A robot's cables come up loose through its vertical axis and twist as the turret turns. This part holds their upper end above the turret's lid, and sends a branch to the motors. The datum is that axis at the lid's top; x is forward, y left, z up, in mm.

- Fixing: M5 threads in the lid at (−41, 42) and (−56, 42).
- Main bundle: a cushioned clip of 17 bore holds it upright within 6 of the axis and at least 110 up. The clip's M5 hole is 17.5 to the side of the bundle's centre, and its seat on the plate is 10.5 from that centre.
- Branch: a clip of 12 bore, also M5, 100 to 130 behind the axis at the same height.
- A flange of 35 radius and 4 height surrounds the axis on the lid.
- A moving rod passes on the right, so stay left of y = 0. The arm passes above z = 140.
- A fitter may pull on a clip with 100 N.
- 800 a year.

Two clips high up and two screws low down suggest one plate on a foot. I cut it from 5 mm S355, fold the foot once, and paint it.

The upright stands at y = 16 to 21. With the clip on its right face, the bundle runs 5.5 from the axis. The post is 35 wide, from x = −68 to −33, and its bend passes the flange of 35 radius with 3 mm to spare at the nearest corner. Above the flange it widens to a head 124 long, with a clip hole at x = −17.5 and another at −118, both 113 up. The top edge is at 125.

A pull of 100 N across the plate acts about 100 above the bend. That is 10 N m on a 35 x 5 section, or about 70 MPa, so the plate springs back. The bend has an inside radius of 8, and the foot runs on to y = 53, which leaves flat metal under both screw heads.

The part in CadQuery (millimetres):

```python
"""Harness bracket. Here z counts from the robot's foot, so the lid's top is at z = 275."""

import cadquery as cq

STOUT = 5
CLEAR = {3: 3.4, 4: 4.5, 5: 5.5, 6: 6.6, 8: 9, 10: 11, 12: 13.5}
LID_Z = 270
LID_TOP = LID_Z + STOUT
MAST_Y, MAST_SCREWS = 16, [(-41, 42), (-56, 42)]  # the harness bracket on the lid
MAST_FOOT, MAST_BEND = 53, STOUT + 8  # the toe, and the outside of the bend
MAST_OUTLINE = [(-68, LID_TOP + MAST_BEND), (-33, LID_TOP + MAST_BEND), (-33, 345), (-8, 374), (-8, 400), (-132, 400), (-132, 376), (-68, 320)]
MAST_CLIPS = [(-17.5, 388), (-118, 388)]

foot = LID_TOP
x0, x1 = MAST_OUTLINE[0][0], MAST_OUTLINE[1][0]

# the toe and the bend
toe = (
    cq.Workplane("YZ", origin=(x0, 0, 0))
    .moveTo(MAST_FOOT, foot)
    .lineTo(MAST_Y + MAST_BEND, foot)
    .radiusArc((MAST_Y, foot + MAST_BEND), MAST_BEND)
    .lineTo(MAST_Y + STOUT, foot + MAST_BEND)
    .radiusArc((MAST_Y + MAST_BEND, foot + STOUT), -(MAST_BEND - STOUT))
    .lineTo(MAST_FOOT, foot + STOUT)
    .close()
    .extrude(x1 - x0)
)
screws = (
    cq.Workplane("XY", origin=(0, 0, foot))
    .pushPoints(MAST_SCREWS)
    .circle(CLEAR[5] / 2)
    .extrude(STOUT)
)

# the upright plate with its clip holes
mast = (
    cq.Workplane("XZ", origin=(0, MAST_Y, 0))
    .polyline(MAST_OUTLINE)
    .close()
    .pushPoints(MAST_CLIPS)
    .circle(CLEAR[5] / 2)
    .extrude(-STOUT)
)

result = mast.union(toe).cut(screws)
```
